In a robot's wrist, each of three pinions is split into a driving half and a narrow loose half. A spring has to turn one against the other so that the mesh has no play. It does so by pulling two 2.5 mm pins together, one in each half. Both stand 8.5 mm from the shaft's axis, 36° apart when in mesh.

Three equal springs share the work at each pinion, stacked in 2.5 mm of axial room between the loose half and a retaining ring of 16 mm outside diameter. Together they should give about 1.75 N m. The shaft through the middle is 12 mm. A passing ring gear leaves 22.5 mm of diameter round it. They run in grease and hardly move once fitted. That makes 2,700 springs a year.

A flat C round the shaft fits the thin space and pinches both pins between its ends. Three leaves of 0.8 mm make 2.4 mm of the 2.5 mm available.

The bore is 12.4 mm, just over the shaft, and the outside is 20 mm, inside the ring gear's limit and wide enough for the retaining ring to hold. That leaves a 3.8 mm wide band.

In mesh the pins measure 7.75 mm over their outsides. The free gap is 7.25 mm, so each leaf is spread by 0.5 mm. Worked as a bent ring, it then pulls with about 75 N. Three leaves on an 8.1 mm lever give 1.8 N m. The stress opposite the gap is about 630 MPa, and some 20% more at the bore, which suits hard spring strip.

Laser cutting needs no die and leaves the strip hard. Tumbling takes off the burrs, and blackening protects the springs until they are greased.

The model, in FreeCAD:

```python
"""Scissors spring. Its ends pinch the two pins together; it is drawn free."""

import math
import FreeCAD as App
import Part
from FreeCAD import Vector


def polar(radius, angle):
    return radius * math.cos(math.radians(angle)), radius * math.sin(math.radians(angle))


LEAF = (12.4, 20, 0.8)
LEAF_SPREAD = 0.5
LONG_PIN = (2.5, 12)
LONG_PIN_AT, SHORT_PIN_AT = polar(8.5, 162), polar(8.5, 198)  # in the keyed and the loose half, each under a tooth

bore, outside, thickness = LEAF
gap = math.dist(LONG_PIN_AT, SHORT_PIN_AT) + LONG_PIN[0] - LEAF_SPREAD

leaf = Part.makeCylinder(outside / 2, thickness)
leaf = leaf.cut(Part.makeCylinder(bore / 2, thickness))
leaf = leaf.cut(Part.makeBox(outside, gap, thickness, Vector(-outside, -gap / 2, 0)))

result = leaf
Part.show(result)
```
